- Covers a gel tank, carries its leads and makes the connection only when on. 500 V DC.
- Datum: bench, tank centre; y to the rear.
- Tank rim: front y -30.6 at 116 mm, rear y 33.1 at 125 mm; end handles to x ±156.5, for the thumbs.
- Live pins, 22 mm tall: seats at x ±16.5, y 7.3, 128.5 mm; and x ±115, y -22, 112.5 mm. They part after 9.7 mm of lift; until then no 12 mm finger may enter.
- A misplaced clamp puts a pin top at x ±105.5, y 7.3, 150.5 mm. The lid must then stay up, unconnected.
- Socket caps: 15 mm heads, 22 mm (inner) and 25 mm (outer) above the seats; 9.6 mm shanks, barbed 2.1 mm below.
- Cord boot: 38 mm wide, underside at 145 mm, 2.9 mm screws at x ±12, y 33.
- Leads: 2.6 mm; the red cord, 3.4 mm, runs from the splice cover to the boot.
- Splice cover: 17.1 x 10.7 mm, centred on x 0, y 7.3, underside at 152.5 mm.
- Clamp handles: tabs at x ±61, y 12.8 to 17.2, tops at 151.9 mm when shut; one that isn't quite latched leans to the rear.
- Stand's posts: x 116 to 129 inside the lid, to y 44.5, 136 mm high.
- Gas must escape. 8,000 yearly.

The lid takes knocks and the push of four contacts, so it is smoked polycarbonate, injection moulded with 2.5 mm walls. Grooves 3.4 mm wide, cap wells and the boot's seat all lie along the mould's pull, with 2.1 mm floors that suit the caps' barbs.

Ribs under the hood rest on the tank's rim and centre the lid. At both ends, guards come down to 0.5 mm above the rim. After 9.7 mm of lift the gap there is 10.2 mm, too small for the finger.

That holds only for a level lift. Raised by one lip, the lid tips on its far guard. The gap under the near one reaches 12 mm when the nearer inner pin has only 6.2 mm of lift and is still connected; through the gel, the outer pin within the finger's reach is live too. So each end has a second guard inside the tank's end wall, at x 127.5 to 129.2 mm and y -25 to 27 mm, that reaches 7 mm below the rim. The gap under it is 10.3 mm when that inner pin parts. The far chamber stays live until the gap is 15.3 mm, so a finger can enter before that, but the chamber lies 128 mm beyond the guard, out of its reach.

Cross-shaped keys end at 129.5 mm, above the place of a misplaced pin and 1 mm above the top corners of the clamps' plates. The pin's top at 150.5 mm holds the lid 21 mm up there. Two swapped clamps keep the lid level, beyond the reach of every contact. A lone one lets the far end sink until the outer pin there connects, but both inner sockets stay empty, so no current flows. Beside a clamp in its right place, as when two left ones from two tanks are mixed, the keys' length decides: if they ended at 135 mm, that clamp's inner pin would have only 7.4 mm of lift and connect. With keys down to 129.5 mm it has 10.1 mm of lift and is parted.

Two bulges at the rear take the stand's posts, so the lid goes on one way only. Wings extend over the tank's handles, with openings for the thumbs and a lip to lift by. Vent slots 2.5 mm wide let the gas out.

The part in build123d (millimetres):

```python
"""Lid."""

from functools import cache
from math import radians, tan
from build123d import *

DRAFT, RIB_DRAFT = 1, 0.6
TANK_Z = 10
TANK_WALL = 3
FLOOR = TANK_Z + TANK_WALL
TANK_FRONT = -25
TANK_REAR = 21
FRONT_LEAN = 3
REAR_LEAN = 6
RIM_FRONT, RIM_REAR = 116, 125
RIM = [(-27, RIM_FRONT), (1, 122.5), (29, RIM_REAR)]
BAY_X = 61  # centre of each chamber
SHELF = 111.7
CASSETTE_T = 6.5
CASSETTE_Y = -4.5
STRIP_T = 0.8
STRIP_HOLE = 54
PLATE_Y = CASSETTE_Y + CASSETTE_T
PLATE_H = 115.5
POST_X, POST_Y = 44.5, 5.3  # the anode pin
SHANK_D = 9.6
SHANK_GRIP = 0.1
CAP_PLAY = 0.4
WELL_Z, CAP_D, CAP_TOP, LEAD_Z = 22, 15, 34, 27
OUTER_WELL_Z, OUTER_WELL_D = 25, 21  # its floor runs out on the hood's slope, and drains the grooves
CATHODE = (BAY_X + STRIP_HOLE, -22, SHELF + STRIP_T)
ANODE = (BAY_X - POST_X, PLATE_Y + POST_Y, FLOOR + PLATE_H)
LID_Z, LID_WALL, LID_Y, LID_TOP = 106.5, 2.5, (-36.5, 40.5), 159
HOOD_X, CROWN, POCKET_WALL = 135, 6.5, 2.1
BROW, RIDGE_Y, HOOD_R = 143, -6, (22, 60, 20)
WING_X, WING_STEP, WING_Z = 160.5, 0.7, (130, 129.5, 137.5)
LIP_X, LIP_H = 166, 3
THUMB_X, THUMB_W, THUMB_Z = 141, 29, 116
BULGE_X, BULGE_Y, BULGE_TOP = (111.5, 132.5), 49, 142
REST_X = (40, 92)  # ribs under the hood
GUARD_X, GUARD_GAP = (132.9, 134.6), 0.5  # the hood's ends go on down to the tank's rim, and on a level lift keep a finger out until the pins have parted
INNER_GUARD_X, INNER_GUARD_Y, INNER_GUARD_DROP = (127.5, 129.2), (-25, 27), 7  # inside the tank's end walls, below the rim: keep a finger out when the lid is raised by one lip
KEY, KEY_Z = (2.4, 4.5), 129.5  # a cross that lands on the pin of a clamp in the wrong chamber, and ends 1 above the top corners of the clamps' plates
GROOVE_W, GROOVE_Y, GROOVE_Z, SIDE_GROOVE_Z = 3.4, 23, 153.4, 148.6
TAB_LEAD = 2  # a bevel under the long groove clears the tab of a handle that leans on its latches, or pushes it home
VENT_W, VENT_Y, VENT_X, END_VENT_X = 2.5, (-14, 16), (104, 101), 125
BOOT_X = 19
BOOT_Y = (19, 44)
BOOT_Z = (145, 158.5)
BOOT_R = 4
BOOT_SCREW = (12, 33)
SCREW_D = 2.9
COVER, COVER_Z = (17.4, 11), (152.5, 161)
SIDES = (-1, 1)


def lean(angle, height):
    return height * tan(radians(angle))


def front_y(z):
    """The outside of the tank's front wall at this height."""
    return TANK_FRONT - lean(FRONT_LEAN, z - TANK_Z)


def rear_y(z):
    return TANK_REAR + lean(REAR_LEAN, z - TANK_Z)


def about(middle, half):
    return middle - half, middle + half


def block(x, y, tip, root, taper=RIB_DRAFT, radius=0):
    """A drafted rib or pocket that spans x and y at height tip, and widens toward height root."""
    grow = lean(taper, abs(tip - root))
    size = abs(x[1] - x[0]) + 2 * grow, abs(y[1] - y[0]) + 2 * grow
    with BuildPart() as part:
        with BuildSketch(Plane((sum(x) / 2, sum(y) / 2, root), x_dir=(1, 0, 0), z_dir=(0, 0, tip - root))):
            RectangleRounded(*size, radius + grow) if radius else Rectangle(*size)
        extrude(amount=abs(tip - root), taper=taper)
    return part.part


def prism(points, x):
    """A side outline (y, z), drawn out over the span x."""
    with BuildPart() as part:
        with BuildSketch(Plane.YZ.offset(min(x))):
            with BuildLine():
                Polyline(points, close=True)
            make_face()
        extrude(amount=abs(x[1] - x[0]), dir=(1, 0, 0))
    return part.part


def turned(points):
    """A half outline (r, z), revolved about z."""
    with BuildPart() as part:
        with BuildSketch(Plane.XZ):
            with BuildLine():
                Polyline(points, close=True)
            make_face()
        revolve(axis=Axis.Z)
    return part.part


def under_rim(drop=0):
    """All that lies under the tank's rim, which rises in an arc from front to rear."""
    front, middle, rear = ((y, z - drop) for y, z in RIM)
    with BuildPart() as part:
        with BuildSketch(Plane.YZ):
            with BuildLine():
                ThreePointArc(front, middle, rear)
                Polyline(rear, (90, rear[1]), (90, -50), (-90, -50), (-90, front[1]), front)
            make_face()
        extrude(amount=220, both=True)
    return part.part


def crowned(section):
    """A section (y, z) at the lid's middle, swept along the lid's crown."""
    with BuildPart() as part:
        for side in (-1, 0, 1):
            with BuildSketch(Plane.YZ.offset(side * (HOOD_X + 5))), Locations((0, -CROWN * abs(side))):
                add(section)
        loft()
    return part.part


def hood_section(inset):
    low = LID_Z - 10
    with BuildSketch() as section:
        with BuildLine():
            FilletPolyline((LID_Y[0] - lean(DRAFT, 10), low), (LID_Y[0] + lean(DRAFT, BROW - LID_Z), BROW), (RIDGE_Y, LID_TOP),
                           (LID_Y[1] - lean(DRAFT, LID_TOP - LID_Z), LID_TOP), (LID_Y[1] + lean(DRAFT, 10), low), radius=HOOD_R)
            Line((LID_Y[0] - lean(DRAFT, 10), low), (LID_Y[1] + lean(DRAFT, 10), low))
        make_face()
        if inset:
            offset(amount=-inset, kind=Kind.INTERSECTION)
    return section.sketch


@cache
def lid_body(inset):
    """Hood, wings and rear bulges as one solid, inset from the lid's outside."""
    low, rise = LID_Z - bool(inset), LID_TOP + 1 - LID_Z
    with BuildPart() as hood:
        add(crowned(hood_section(inset)))
        add(block(about(0, HOOD_X - inset - lean(DRAFT, rise) / 2), (-60, 60), LID_TOP + 1, low, DRAFT), mode=Mode.INTERSECT)
        if not inset:
            fillet([e for e in hood.edges() if abs(e.center().X) > HOOD_X - 2 and e.center().Z > low + 1], 2)
    with BuildPart() as wings:
        side = inset + WING_STEP + lean(DRAFT, 34)
        add(block(about(0, WING_X - inset - lean(DRAFT, 34)), (LID_Y[0] + side, LID_Y[1] - side), LID_Z + 34, low, DRAFT, 3.5 - inset))
        with BuildSketch(Plane.YZ):
            with BuildLine():
                ends = (LID_Y[0] - 1, WING_Z[0] - inset), (LID_Y[1] + 1, WING_Z[2] - inset)
                ThreePointArc(ends[0], (0, WING_Z[1] - inset), ends[1])
                Polyline(ends[1], (ends[1][0], LID_TOP), (ends[0][0], LID_TOP), ends[0])
            make_face()
        extrude(amount=LIP_X, both=True, mode=Mode.SUBTRACT)
        if not inset:
            fillet(wings.faces().sort_by(Axis.Z)[-1].edges(), 1.5)
    with BuildPart() as bulge:
        add(block((BULGE_X[0] + inset + 0.6, BULGE_X[1] - inset - 0.6), (20, BULGE_Y - inset - 0.6), BULGE_TOP - inset, low, DRAFT, 4.5 - inset))
        fillet(bulge.edges().group_by(Axis.Z)[-1], 4 - inset)
    with BuildPart() as body:
        add([hood.part, wings.part, bulge.part, bulge.part.mirror(Plane.YZ)])
    return body.part


def well(seat, radius, wall):
    """The room for a cap and the hole for its shank; with a wall, the swelling under them. Origin at the pin's seat."""
    r, hole, top = radius + wall, SHANK_D / 2 - SHANK_GRIP, CAP_TOP + 10
    floor = [(0, seat - wall)] if wall else [(0, seat - 3), (hole, seat - 3), (hole, seat)]
    return turned([*floor, (r - 0.15, seat - wall), (r + 0.5, top), (0, top)])


def lid_pockets(wall):
    """Grooves, seats and socket wells in the lid's top; with a wall, the swellings under them."""
    half, top = GROOVE_W / 2 + wall, LID_TOP + 5
    x, y, z = CATHODE
    with BuildSketch() as groove:
        Polygon((GROOVE_Y - half, GROOVE_Z - wall), (GROOVE_Y + half, GROOVE_Z - wall), (GROOVE_Y + half + 0.3, top), (GROOVE_Y - half - 0.3, top), align=None)
        if wall:
            chamfer(groove.vertices().group_by(Axis.Y)[0].sort_by(Axis.X)[0], TAB_LEAD)
    ramp = [(y, z + LEAD_Z - 1.7 - wall), (y + 8 + wall / 2, z + LEAD_Z - 1.7 - wall), (8 + wall / 2, SIDE_GROOVE_Z - wall), (40, SIDE_GROOVE_Z - wall), (40, top), (y, top)]
    pockets = [crowned(groove.sketch) & block(about(0, x), (0, 40), 130, top + 1),
               block(about(0, half), (VENT_Y[0] - 4 - wall, GROOVE_Y), GROOVE_Z - wall, top, DRAFT),
               block(about(0, ANODE[0]), about(ANODE[1], COVER[1] / 2 + 0.05 + wall), COVER_Z[0] - wall, top, DRAFT),
               block(about(0, BOOT_X + wall), (BOOT_Y[0] - wall, 60), BOOT_Z[0] - wall, top, DRAFT, BOOT_R + wall)]
    for side in SIDES:
        pockets.append(prism(ramp, about(side * x, 8)) & block(about(side * x, half), (y, GROOVE_Y + half + 0.1), z + 20, top + 1))
        pockets.append(Pos(side * x, y, z) * well(OUTER_WELL_Z, OUTER_WELL_D / 2, wall))
        pockets.append(Pos(side * ANODE[0], *ANODE[1:]) * well(WELL_Z, CAP_D / 2 + CAP_PLAY, wall))
    return pockets


@cache
def lid_room():
    """The space under the lid, less the finger guards, the keys, and the ribs that centre it and rest on the tank's rim."""
    front, rear = front_y(RIM_FRONT) - 0.3, rear_y(RIM_REAR) + 0.3
    rests = ([(-40, LID_Z + 1), (-35, LID_Z + 1), (front - 0.1, RIM_FRONT - 3), (front, RIM_FRONT), (front + 3, RIM_FRONT), (front + 4, LID_TOP), (-40, LID_TOP)],
             [(45, LID_Z + 8), (39, LID_Z + 8), (rear + 0.1, RIM_REAR - 3), (rear, RIM_REAR), (rear - 3, RIM_REAR), (rear - 4, LID_TOP), (45, LID_TOP)])
    with BuildPart() as room:
        add(lid_body(LID_WALL))
        for swelling in lid_pockets(POCKET_WALL):
            add(swelling, mode=Mode.SUBTRACT)
        add([prism(rest, about(side * x, 3)) & block(about(side * x, 0.6), (-50, 50), LID_Z, LID_TOP + 1) for rest in rests for x in REST_X for side in SIDES], mode=Mode.SUBTRACT)
        for side in SIDES:
            add(block([side * x for x in GUARD_X], (-50, 50), RIM_FRONT, LID_TOP) - under_rim(-GUARD_GAP), mode=Mode.SUBTRACT)
            add(block([side * x for x in INNER_GUARD_X], INNER_GUARD_Y, RIM_FRONT - INNER_GUARD_DROP, LID_TOP) - under_rim(INNER_GUARD_DROP), mode=Mode.SUBTRACT)
            for dx, dy in ((KEY[0], 0.7), (0.7, KEY[1])):
                add(block(about(side * (BAY_X + POST_X), dx), about(ANODE[1], dy), KEY_Z, LID_TOP), mode=Mode.SUBTRACT)
    return room.part


@cache
def make_lid():
    half, top = VENT_W / 2, LID_TOP + 2
    with BuildPart() as openings:
        thumb = block((THUMB_X, LIP_X + THUMB_W), about(1, THUMB_W / 2), THUMB_Z, top, 2, THUMB_W / 2 - 1)
        add(thumb.fillet(4, thumb.edges().group_by(Axis.Z)[0]))
        add(block((GROOVE_W + 2, VENT_X[0]), about(VENT_Y[0], half), BROW, top, DRAFT))
        add(block((BOOT_X + 10, VENT_X[1] + half), about(VENT_Y[1], half), BROW, top, DRAFT))
        add(block(about(VENT_X[1], half), (2, VENT_Y[1]), BROW, top, DRAFT))
        add(block(about(END_VENT_X, half), (4, GROOVE_Y), BROW + 2, top, DRAFT))
        with Locations((*BOOT_SCREW, BOOT_Z[0])):
            Cylinder(SCREW_D / 2 + 0.15, 3 * POCKET_WALL)
    with BuildPart() as lid:
        add(block(about(0, LIP_X), (LID_Y[0] - 0.6, LID_Y[1] + 0.6), LID_Z + LIP_H, LID_Z, DRAFT, 6))
        fillet(lid.edges().group_by(Axis.Z)[-1], 0.5)
        add(lid_body(0))
        add(lid_room(), mode=Mode.SUBTRACT)
        for pocket in lid_pockets(0):
            add(pocket, mode=Mode.SUBTRACT)
        add([openings.part, openings.part.mirror(Plane.YZ)], mode=Mode.SUBTRACT)
    return lid.part


result = make_lid()
```
